The base of a table robot carries the turning waist and houses its drive. Heights are from the table, and x runs forward from the waist axis: four M8 bolts on a 140 mm square and 6 mm pins at (57, -75) and (-57, 75) hold it; the reducer, 86 mm across with a 66 mm pilot and twelve M4 threads on a 77 mm circle, sits at 132, and its 114 mm output ring turns above 148; a 60 mm square motor hangs at x = -57.5 from a 60 by 92 mm plate whose top is at 103.5; a stop shoe slides round the reducer at 135.5, between radii 43.25 and 57.75; a stop plate sits in front at 132, with three M5 screws and two 4 mm pins on a 158 mm circle; a 140 mm wide connector box closes the back, and a 3 mm plate the underside. The shoulder turns above 170, and inside, a cable tie bar with two M3 screws and an M4 earth screw hang from lugs at 30. Torque peaks at 127 N m about the axis and 204 N m across it, indoors, and 1,500 are needed a year.

The base has to be a stiff foot and a housing at once, with a room inside that widens behind its openings. At 1,500 a year that suits A356, gravity die-cast round a sand core, with walls of 5 to 6 mm, 4.6 mm at the rim of the bored neck and 3.7 mm where the bolt seats cut into the side wall just above the feet, and 2 to 2.5 mm of stock on the cored faces that are milled.

The reducer stands on a 7 mm web, screwed from below. Around it the neck is bored to 117 mm, which clears the output ring by 1.5 mm, and a 16 mm wide track is milled for the shoe. The motor plate bolts up against two rails beside the motor.

A moment of 204 N m lifts the two far bolts, 152 mm from the opposite edge of the foot, with about 204 / (2 × 0.152) = 670 N each. Eight 7 mm ribs inside lead that pull up into the deck. The bolts sit on 14 mm thick feet, and their 17 mm seats are cut from above, so the wall is scalloped there to let the heads and key down.

The part in build123d (millimetres):

```python
"""Base."""

import math
from functools import cache
from typing import NamedTuple
from build123d import *

class Disc(NamedTuple):
    """A circle that an outline wraps round; a plain (u, v, r) is a corner rounded by r."""
    u: float
    v: float
    r: float


class Holes(NamedTuple):
    """Like holes, cut from the side `way` into the face at `level`.
    Kinds: drill (through), tap, tap through, ream, ream flat (to its floor), flat (counterbore), mill (round pocket), bore (H7 seat)."""
    way: str
    level: float
    spots: list
    d: float
    depth: float
    kind: str = "drill"


class Pocket(NamedTuple):
    """A milled rectangle (u0, u1, v0, v1) with round corners."""
    way: str
    level: float
    bounds: tuple
    r: float
    depth: float


class Casting(NamedTuple):
    """A piece as it leaves its mould: the body, less what cores and slides keep free."""
    body: Part
    cores: list
    slides: list = []


class Reducer(NamedTuple):
    """A strain-wave unit: z = 0 is its output face, and the input lies toward +z."""
    name: str
    ratio: int
    d: float
    length: float
    out_d: float
    out_spots: list
    out_screw: float
    fix_spots: list
    fix_screw: float
    pilot: float
    shaft: float
    shaft_out: float
    hub: float
    grams: tuple
    bore: float = 0
    flange: float = 0
    pins: list = []


class Belt(NamedTuple):
    """An HTD belt stage: pitch, teeth on the motor and on the reducer, length, width."""
    pitch: int
    small: int
    large: int
    length: int
    width: int

    @property
    def centres(self):
        free = self.length - self.pitch * (self.small + self.large) / 2
        step = self.pitch * (self.large - self.small) / math.pi
        return (free + math.sqrt(free ** 2 - 2 * step ** 2)) / 4


def polar(d, angles, u=0, v=0):
    return [(u + d / 2 * math.cos(math.radians(a)), v + d / 2 * math.sin(math.radians(a))) for a in angles]


def ring(d, number, first=0, u=0, v=0):
    return polar(d, [first + 360 * k / number for k in range(number)], u, v)


def grid(us, vs):
    return [(u, v) for u in us for v in vs]


def moved(spots, u, v):
    return [(a + u, b + v) for a, b in spots]


def rect(u0, u1, v0, v1, r):
    return [(u0, v0, r), (u1, v0, r), (u1, v1, r), (u0, v1, r)]


def disc(d, u=0, v=0):
    return [Disc(u, v, d / 2)]


AXIS = [(0, 0)]
DRAFT = 1
WALL = 6
CORED_STOCK = 2.5  # base and shoulder, which are cast round sand cores
SHEET = 2
LEAD_IN = 0.4
DRILL_POINT = 0.18  # of its diameter, at 140 degrees
PITCH = {3: 0.5, 4: 0.7, 5: 0.8, 6: 1, 8: 1.25, 10: 1.5, 16: 2}
CLEAR = {3: 3.4, 4: 4.5, 5: 5.5, 6: 6.6, 8: 9}
ORIGIN_PIN = 3  # J1 to J5 are mastered at 0 with a gauge pin through two reamed holes, J6 by its flange's dowel hole
MITRE_SHIM = (6.1, 12, 0.3)  # DIN 988, picked to set the gear's mounting distance within 0.05
STOP_PIN, J1_ORIGIN = (-51.5, 0), 11  # in J1's output ring; the origin hole lies so far under its face
WRIST_BOLTS = polar(29, (74, 106, 164, 196, 254, 286))
WRIST_DOWEL, OUTPUT_DOWEL = (polar(29, (side * 135,)) for side in (1, -1))
HAT = 24  # height of J1's output ring
REDUCER = {
    "J1": Reducer("hollow hat-type strain wave reducer size 25, 50:1, with cross-roller bearing", 50, 86, 40,
                  114, polar(106, (0, 62, 81, 99, 118, 180, 230, 256, 284, 310)), 4, ring(77, 12, 15), 4,
                  66, 38, 12, 9, (620, 1080, 330, 10), bore=29,
                  pins=[Holes("+z", HAT, [STOP_PIN], 6, 11.5), Holes("-y", -57, [(0, J1_ORIGIN)], ORIGIN_PIN, 5)]),
    "J2": Reducer("strain wave reducer size 25, 100:1, with cross-roller bearing", 100, 86, 38,
                  64, ring(42, 8, 22.5), 8, ring(77, 12, 15), 4, 60, 14, 24, 12, (760, 480, 230, 8)),
    "J3": Reducer("strain wave reducer size 20, 100:1, with cross-roller bearing", 100, 70, 28,
                  52, ring(32, 8, 22.5), 5, ring(62, 16, 11.25), 3, 48, 10, 17, 7, (380, 220, 110, 5)),
    "J4": Reducer("hollow strain wave reducer size 17, 50:1, with cross-roller bearing", 50, 70, 36,
                  52, ring(42, 8, 22.5), 4, polar(62, (0, 45, 90, 135, 180, 270)), 4, 44, 25, 14, 7, (480, 230, 150, 5), bore=19),
    "J5": Reducer("strain wave reducer size 14, 50:1, with cross-roller bearing", 50, 50, 24,
                  36, WRIST_BOLTS, 3, ring(56, 8), 3, 0, 6, 7.3, 7, (190, 85, 40, 3), flange=62, pins=[Holes("-z", 0, OUTPUT_DOWEL, 3, 4.5)]),
}
REDUCER["J6"] = REDUCER["J5"]._replace(name=REDUCER["J5"].name + " and long input shaft", fix_spots=ring(56, 6), pilot=20,
                                       shaft_out=28.5, hub=9.5 + MITRE_SHIM[2])
BELT = {"J1": Belt(5, 25, 40, 280, 9), "J2": Belt(5, 25, 25, 375, 9), "J3": Belt(3, 25, 36, 336, 6),
        "J4": Belt(3, 25, 32, 201, 6), "J5": Belt(3, 25, 25, 276, 6), "J6": Belt(3, 25, 25, 375, 6)}
LARGE_PLATE = (60, 92, 3, grid((-16, 16), (-39, 39)))  # along the belt, across, thickness, slots
BASE_FOOT_D, BASE_TOP_D, BASE_TOP = 187, 179, 144
BASE_SEAMS, SEAM_STEP = (87, 93), 0.7
BASE_STEP_X, BASE_STEP, STEP_CORNER = 36, 132, 10
NECK_D, NECK_TOP = 126, 169
NECK_FOOT_D = 142
FOOT, FOOT_TOP, FOOT_SEAT = 82, 16, 14
FOOT_HOLES = grid((-70, 70), (-70, 70))
FOOT_DOWELS = [(57, -75), (-57, 75)]  # 6 H7, for two locating pins of the table
BASE_BACK, BACK_HALF, BACK_TOP = -88, 72, 131
TUNNEL_HALF, TUNNEL_MOUTH_HALF, TUNNEL_TOP = 54, 63, 109
BASE_RIB, BASE_RIB_R, BASE_RIB_ANGLES = 7, 78.5, (30, 45, 120, 135, 225, 240, 315, 330)  # ribs inside lead the feet's pull into the deck
BASE_RIM_D, BASE_RIM_TOP = 168, 8  # the ledge for the bottom plate
J1_OUTPUT = 172
J1_SEAT = J1_OUTPUT - REDUCER["J1"].length
J1_WEB = J1_SEAT - 7
J1_MOTOR = (-BELT["J1"].centres, 0, 100.5)
J1_LEDGE = J1_MOTOR[2] + LARGE_PLATE[2]
J1_PLATE_SCREWS = moved(LARGE_PLATE[3], *J1_MOTOR[:2])
BOTTOM_RECESS = 3.5
BOTTOM_SCREWS = polar(165, (30, 120, 240, 330))
BASE_LUGS, BASE_TIE_R, BASE_TIE_ANGLE = 30, 59, 60  # level of the lugs for the earth and the tie bar, and the bar's place
BASE_BRACKET_SCREWS = ring(10, 2, BASE_TIE_ANGLE, *polar(2 * BASE_TIE_R, (BASE_TIE_ANGLE,))[0])
EARTH_SCREW = [(0, 69)]
STOP_HOLES, STOP_DOWELS = polar(158, (-45, 0, 45)), polar(158, (-36, 36))
NECK_BORE, NECK_FLOOR, J1_WELL = 117, 142.7, 90
TRACK_R, TRACK_WIDTH, TRACK_FLOOR = 50, 16, 135.5
TRACK_END = 97  # degrees to the middle of each round end
BASE_PLUGS = [(-62, -52), (21, 78)]
BOX_HALF = 70
BOX_TOP = 118
BOX_SCREWS = grid((-94,), (73, 108))
BASE_BELOW = [Holes("-z", J1_WEB - 2, AXIS, 88, 2, "mill"),
              Holes("-z", 0, AXIS, 176, BOTTOM_RECESS, "mill"),
              Pocket("-z", 0, (-115, -45, -62, 62), 10, BOTTOM_RECESS),
              Pocket("-z", 0, (-115, BASE_BACK, -85, 85), 10, BOTTOM_RECESS),
              Pocket("-z", J1_LEDGE - CORED_STOCK, (-90, -25, -48, 48), 10, CORED_STOCK),
              Pocket("-z", BASE_LUGS - CORED_STOCK, (-13, 13, 57, 75), 5, CORED_STOCK),
              Holes("-z", BOTTOM_RECESS, BOTTOM_SCREWS, 3, 8, "tap"),
              Holes("-z", 0, FOOT_HOLES, CLEAR[8], FOOT_TOP),
              Holes("-z", 0, FOOT_DOWELS, 6, 8, "ream")]
BASE_INSIDE = [Holes("-z", J1_LEDGE, J1_PLATE_SCREWS, 4, 10, "tap"),
               Holes("-z", BASE_LUGS, BASE_BRACKET_SCREWS, 3, 7, "tap"),
               Holes("-z", BASE_LUGS, EARTH_SCREW, 4, 8, "tap")]
BASE_ABOVE = [Holes("+z", NECK_TOP, AXIS, NECK_BORE, NECK_TOP - NECK_FLOOR, "mill"),
              Holes("+z", NECK_FLOOR, AXIS, J1_WELL, NECK_FLOOR - J1_SEAT, "mill"),
              Holes("+z", J1_SEAT, AXIS, REDUCER["J1"].pilot, 8, "bore"),
              Holes("+z", J1_SEAT, REDUCER["J1"].fix_spots, CLEAR[4], 7),
              Holes("+z", BASE_STEP, STOP_DOWELS, 4, 5, "ream"),
              Holes("+z", BASE_STEP, STOP_HOLES, 5, 9.5, "tap"),
              Holes("+z", BASE_TOP, BASE_PLUGS, 5, 6, "tap")]
BASE_FEET = Holes("+z", BASE_STEP, FOOT_HOLES, 17, BASE_STEP - FOOT_SEAT, "flat")
BASE_ORIGIN = Holes("+y", NECK_D / 2 + 1, [(0, J1_OUTPUT - J1_ORIGIN)], ORIGIN_PIN, 6.5, "ream")
BASE_SIDES = [Holes(way, side * (BOX_HALF - SHEET), BOX_SCREWS, 4, 7, "tap") for way, side in (("-y", -1), ("+y", 1))]
BASE_REBATES = [Pocket(way, side * (BACK_HALF + 3), (-115, BASE_BACK, -15, 140), 10, BACK_HALF + 3 - BOX_HALF + SHEET)
                for way, side in (("-y", -1), ("+y", 1))]


def point(axis, level, u=0, v=0):
    """The point at `level` along an axis; u and v are the other two coordinates, in the order x, y, z."""
    return Vector(*{"x": (level, u, v), "y": (u, level, v), "z": (u, v, level)}[axis[-1]])


def toward(way):
    return point(way, -1 if way[0] == "-" else 1)


def facing(way, level, u=0, v=0):
    """A place whose z points along `way`."""
    return Plane(point(way, level, u, v), x_dir=point(way, 0, 1), z_dir=toward(way)).location


def outline(corners, axis, level, inset=0):
    """Lines and arcs counterclockwise round corners and discs, drawn `inset` further in."""
    if len(corners) == 1:
        return Wire.make_circle(corners[0].r - inset, Plane(facing("+" + axis, level, *corners[0][:2])))
    wraps = [c.r if isinstance(c, Disc) else 0 for c in corners]
    normals = [math.atan2(b[1] - a[1], b[0] - a[0]) - math.acos((ra - rb) / math.dist(a[:2], b[:2]))
               for a, b, ra, rb in zip(corners, corners[1:] + corners[:1], wraps, wraps[1:] + wraps[:1])]
    arcs = []
    for k, (u, v, r) in enumerate(corners):
        turn = (normals[k] - normals[k - 1]) % math.tau
        if turn > math.pi and not wraps[k]:
            turn -= math.tau
        r = max(r - inset, 1) if turn > 0 else -max(r + inset, 1)
        back = 0 if wraps[k] else (inset + r) / math.cos(turn / 2)
        middle = normals[k - 1] + turn / 2
        u, v = u - back * math.cos(middle), v - back * math.sin(middle)
        arcs.append([point(axis, level, u + r * math.cos(t), v + r * math.sin(t)) for t in (normals[k - 1], middle, normals[k])])
    return Wire([edge for a, b in zip(arcs, arcs[1:] + arcs[:1]) for edge in (Edge.make_three_point_arc(*a), Edge.make_line(a[2], b[0]))])


def slab(corners, axis, start, end, inset=0, edge=0, draft=DRAFT):
    """An outline drawn from start to end with draft; `edge` rounds the rim of the far end."""
    taper = abs(end - start) * math.tan(math.radians(draft))
    if len(corners) == 1:
        base = Plane(facing("+-"[end < start] + axis, start, *corners[0][:2]))
        r = corners[0].r - inset
        solid = Solid.make_cone(r, r - taper, abs(end - start), base) if draft else Solid.make_cylinder(r, abs(end - start), base)
    elif draft:
        solid = Solid.make_loft([outline(corners, axis, start, inset), outline(corners, axis, end, inset + taper)], ruled=True)
    else:
        solid = Solid.extrude(Face(outline(corners, axis, start, inset)), point(axis, end - start))
    if edge:
        solid = solid.fillet(edge, [e for e in solid.edges() if abs(e.center().dot(point(axis, 1)) - end) < 0.001])
    return solid


def bosses(spots, d, axis, start, end, slot=0):
    """Drafted bosses that are d across at their ends, and longer by `slot` along v."""
    root = d + 2 * abs(end - start) * math.tan(math.radians(DRAFT))
    centres = (-slot / 2, slot / 2) if slot else (0,)
    return [slab([Disc(u, v + along, root / 2) for along in centres], axis, start, end) for u, v in spots]


def section(points):
    """A half section (r, z), to be revolved about z."""
    return Face(Wire.make_polygon([(r, 0, z) for r, z in points]))


def drilled(holes):
    """Diameter and full depth of the drill that goes before a tap or reamer."""
    if holes.kind == "ream":
        return round(holes.d - 0.2, 1), holes.depth + 0.6
    return holes.d - PITCH[holes.d], holes.depth + 3 * PITCH[holes.d]


def hole_section(holes):
    r, depth = holes.d / 2, holes.depth
    mouth = [(0, 0), (r + LEAD_IN, 0), (r, -LEAD_IN)] if holes.kind == "bore" else [(0, 0), (r, 0)]
    if holes.kind in ("tap", "ream"):
        core, deep = drilled(holes)
        return section([*mouth, (r, -depth), (core / 2, -depth), (core / 2, -deep), (0, -deep - DRILL_POINT * core)])
    return section([*mouth, (r, -depth), (0, -depth)])


def machine(*features):
    """Cuts holes and pockets into the part that is being built."""
    for f in features:
        if isinstance(f, Pocket):
            floor = f.level + (f.depth if f.way[0] == "-" else -f.depth)
            add(slab(rect(*f.bounds, f.r), f.way[1], f.level, floor, draft=0), mode=Mode.SUBTRACT)
        else:
            tool = Solid.revolve(hole_section(f), 360, Axis.Z)
            add([facing(f.way, f.level, *spot) * tool for spot in f.spots], mode=Mode.SUBTRACT)


def face_off(way, level):
    """Takes the stock off the part that is being built, down to a flat face."""
    add(facing(way, level) * Solid.make_cylinder(600, 20), mode=Mode.SUBTRACT)


def pour(casting):
    """Starts the part that is being built from its casting or moulding."""
    add(casting.body)
    for steel in casting.cores + casting.slides:
        add(steel, mode=Mode.SUBTRACT)


@cache
def base_casting():
    """The well for J1's reducer is cast solid: it carries the riser and feeds the deck from the middle."""
    floor, roof, vault = -CORED_STOCK, J1_WEB - 2, NECK_FLOOR - WALL
    with BuildPart() as body:
        seams = [(BASE_FOOT_D / 2 - (z - floor) * math.tan(math.radians(DRAFT)) - (k + top) * SEAM_STEP, z)
                 for k, z in enumerate(BASE_SEAMS) for top in (0, 1)]
        revolve(section([(0, floor), (BASE_FOOT_D / 2, floor), *seams, (BASE_TOP_D / 2, BASE_TOP), (0, BASE_TOP)]), Axis.Z)
        fillet(body.edges().sort_by(Axis.Z)[-1], 2)
        split(bisect_by=Plane.YZ.offset(BASE_BACK + 4))
        add(slab(rect(BASE_STEP_X, 120, -110, 110, 2), "z", BASE_TOP + 1, BASE_STEP + CORED_STOCK, inset=2, draft=3), mode=Mode.SUBTRACT)
        revolve(section([(0, BASE_STEP - 1), (NECK_FOOT_D / 2 + CORED_STOCK, BASE_STEP - 1), (NECK_FOOT_D / 2 + 2, 144.5), (NECK_D / 2 + 1, 154),
                         (NECK_D / 2, NECK_TOP + CORED_STOCK), (0, NECK_TOP + CORED_STOCK)]), Axis.Z)
        add(slab(rect(-FOOT, FOOT, -FOOT, FOOT, 10), "z", floor, FOOT_TOP, edge=2))
        add(slab(rect(BASE_BACK + 2, -30, -63, 63, 4), "z", floor, BACK_TOP - 1))
        add(slab(rect(BASE_BACK, BASE_BACK + 10, -BACK_HALF - 2, BACK_HALF + 2, 3.5), "z", floor, BACK_TOP))
        add(slab(rect(BASE_BACK - 14, BASE_BACK + 6, -BOX_HALF - 1.5, BOX_HALF + 1.5, 3.5), "z", floor, BOX_TOP - SHEET - 1))
    with BuildPart() as room:
        add(slab(disc(BASE_FOOT_D - 2 * WALL), "z", BASE_RIM_TOP, vault, edge=4, draft=1.3))
        add(slab(disc(J1_WELL + 2 * WALL), "z", vault + 1, roof, edge=4), mode=Mode.SUBTRACT)
        add(slab(disc(NECK_BORE + 2 * WALL), "z", vault + 1, TRACK_FLOOR - 8, edge=4), mode=Mode.SUBTRACT)
        add(slab(rect(BASE_STEP_X - WALL, 120, -110, 110, 6), "z", vault + 1, roof + 2, edge=4), mode=Mode.SUBTRACT)
        split(bisect_by=Plane.YZ.offset(BASE_BACK + 4 + WALL))
        add(slab(disc(BASE_RIM_D), "z", floor, BASE_RIM_TOP + 1))
        add(slab(rect(BASE_BACK - 34, -30, -TUNNEL_HALF, TUNNEL_HALF, 6), "z", floor, TUNNEL_TOP, edge=2))
        with BuildPart():
            add(slab(rect(BASE_BACK - 26, BASE_BACK + 3, -TUNNEL_MOUTH_HALF, TUNNEL_MOUTH_HALF, 5), "z", floor, TUNNEL_TOP - WALL, edge=2))
            x, z = BOX_SCREWS[0]
            add(slab(rect(x - 5, BASE_BACK + 10, z - 5, z + 5, 4), "y", -BOX_HALF, BOX_HALF, draft=0), mode=Mode.SUBTRACT)
        add(slab(rect(-82, -40, -26, 26, 14), "z", TUNNEL_TOP - 5, roof + 0.5))
        for _, y in J1_PLATE_SCREWS[:2]:
            add(slab(rect(-82, -35, y - WALL, y + WALL, 5), "z", vault + 1, J1_LEDGE - CORED_STOCK), mode=Mode.SUBTRACT)
        rib = slab(rect(BASE_RIB_R, BASE_FOOT_D / 2, -BASE_RIB / 2, BASE_RIB / 2, 3), "z", floor, vault + 1, draft=0)
        add([Rot(0, 0, angle) * rib for angle in BASE_RIB_ANGLES], mode=Mode.SUBTRACT)
        add(bosses(STOP_HOLES, 14, "z", vault, BASE_STEP - 15) + bosses(BASE_PLUGS, 12, "z", vault + 1, BASE_TOP - 12), mode=Mode.SUBTRACT)
        for lug, angle, stock in ((rect(BASE_TIE_R - 11, 92, -5, 5, 4), BASE_TIE_ANGLE, 0), (rect(62, 92, -5, 5, 4), 90, CORED_STOCK)):
            add(Rot(0, 0, angle) * slab(lug, "z", BASE_LUGS + 13, BASE_LUGS - stock), mode=Mode.SUBTRACT)
    neck = slab(disc(NECK_BORE - 4), "z", NECK_TOP + CORED_STOCK, NECK_FLOOR + CORED_STOCK, edge=3)
    return Casting(body.part, [neck, room.part])


def track():
    with BuildSketch() as slot:
        SlotArc(Edge.make_three_point_arc(*polar(2 * TRACK_R, (-TRACK_END, 0, TRACK_END))), TRACK_WIDTH)
    return slot.sketch


with BuildPart() as part:
    pour(base_casting())
    face_off("-z", 0)
    face_off("+z", NECK_TOP)
    with BuildSketch(Plane.XY.offset(BASE_STEP)) as step:
        with Locations((BASE_STEP_X, 0)):
            Rectangle(BASE_FOOT_D, BASE_FOOT_D, align=(Align.MIN, Align.CENTER))
        Circle(NECK_FOOT_D / 2, mode=Mode.SUBTRACT)
        fillet(step.vertices().sort_by_distance((0, 0, 0))[:2], STEP_CORNER)
    extrude(amount=NECK_TOP - BASE_STEP, mode=Mode.SUBTRACT)
    machine(*BASE_BELOW, *BASE_INSIDE, *BASE_ABOVE, BASE_FEET, *BASE_REBATES, *BASE_SIDES, BASE_ORIGIN)
    extrude(Pos(0, 0, TRACK_FLOOR) * track(), NECK_FLOOR - TRACK_FLOOR, mode=Mode.SUBTRACT)

result = part.part
```
